- Rear sheet of an outdoor inverter's cooling duct. Air leaves through it, and the unit hangs on the wall by it.
- Datum (mm): y from the middle, z up, depth forward from the sheet's inner face.
- Duct walls: aluminium, 402 wide, from z 206 to 696, top corners R20; their rear edges meet this sheet. The wall at +y starts only at z 236, above the hatch for the fan tray; the other turns in along the floor, as far as y -180.
- Wall bracket: its lip is 356 wide, enters from behind and needs 12 of free depth. It bears upward near z 676 on a separate 4 mm plate, joined to the sheet's inside.
- Load: three times 33.6 kg, 990 N.
- Heat sink: fin tips at depth 3, but at 18 from z 640 to 668.
- Choke case: beside the heat sink, from y -185 to -99; its rear face is at depth 4, its top at z 654.
- Fan tray: slides sideways along the duct's floor, underside at z 207.5, rear edge at depth 2. It needs support there.
- Air: about 200 m³/h, an estimate.
- Production: 50,000 a year.

One opening serves both air and bracket. It lies from z 637 to 677, beside the part of the fins that stands back: 18 mm, less the 4 mm plate, leaves 14 for a lip that needs 12. The choke case beside the fins doesn't stand back, so the lip has to enter above it. From the case's top at z 654 to the plate's edge at z 676 there are 22 mm, so the lip may be 20 mm high at most, its upturned end included. At 366 mm it is 10 mm wider than the lip. The choke case, 4 mm inside, all but shuts a corner of 84 × 17 mm. The rest of the 366 × 40 mm lets 200 m³/h out at about 4.2 m/s, before the lip takes its share.

The sheet is 1.5 mm 5052-H32, which welds to the duct's walls. Its weakest section is beside the outlet, where 18 mm remains on each side. Even if these strips took the whole load, they would see 990 / (2 × 18 × 1.5) = 18 MPa of plain tension. The weight hangs in front of the sheet and bends it too, which is still to be tested.

The outline and outlet are blanked in a press, with four slots of 16 × 11 mm lower down. The bottom edge is then folded forward into a lip 5 mm deep, which carries the tray's rear edge over 3 mm. A relief 3 mm wide at each end of the fold keeps the sheet from tearing.

CAD program (CadQuery, mm):

```python
"""Shroud back. Its wall side lies on z = 0; a lip between two reliefs turns in under the fan tray.

It is drawn flat: x here is the brief's y, y is its z, and z is its depth plus 1.5.
"""

import cadquery as cq


def row(middle, pitch, count):
    return [middle + pitch * (k - (count - 1) / 2) for k in range(count)]


def grid(across, up):
    return [(a, b) for b in up for a in across]


BOX_W, BOX_TOP, BOX_R = 402, 696, 20
SHROUD_BOTTOM = 206
SHROUD_T = 1.5
SHROUD_RETURN = 21
SHROUD_LIP = 5
TRAY_Z = SHROUD_BOTTOM + SHROUD_T
OUTLET, OUTLET_R = (-183, 183, 637, 677), 4  # the wall bracket hooks under its upper edge
BACK_SLOTS, BACK_SLOT, LIP_RELIEF = grid(row(0, 232, 2), (343, 463)), (16, 11), (3, 11)


def panel(span):
    left, right, bottom, top = span
    return (
        cq.Workplane("XY")
        .box(right - left, top - bottom, SHROUD_T, centered=False)
        .translate((left, bottom, 0))
    )


half, relief_top = BOX_W / 2 - SHROUD_RETURN, SHROUD_BOTTOM + LIP_RELIEF[1]
lip_top = SHROUD_T + SHROUD_LIP

outline = (
    panel((-BOX_W / 2, BOX_W / 2, SHROUD_BOTTOM, BOX_TOP))
    .edges("|Z and >Y").fillet(BOX_R)
    .edges("|Z and <Y").fillet(2 * SHROUD_T)
)
outlet = panel(OUTLET).edges("|Z").fillet(OUTLET_R)
slots = cq.Workplane("XY").pushPoints(BACK_SLOTS).slot2D(*BACK_SLOT).extrude(SHROUD_T)

lip = (
    cq.Workplane("YZ")
    .moveTo(relief_top, 0)
    .lineTo(SHROUD_BOTTOM + 2 * SHROUD_T, 0)
    .tangentArcPoint((-2 * SHROUD_T, 2 * SHROUD_T))
    .lineTo(SHROUD_BOTTOM, lip_top)
    .lineTo(TRAY_Z, lip_top)
    .lineTo(TRAY_Z, 2 * SHROUD_T)
    .tangentArcPoint((SHROUD_T, -SHROUD_T))
    .lineTo(relief_top, SHROUD_T)
    .close()
    .extrude(half - LIP_RELIEF[0], both=True)
)

result = (
    outline
    .cut(outlet)
    .cut(panel((-half, half, SHROUD_BOTTOM, relief_top)))
    .cut(slots)
    .union(lip)
)
```
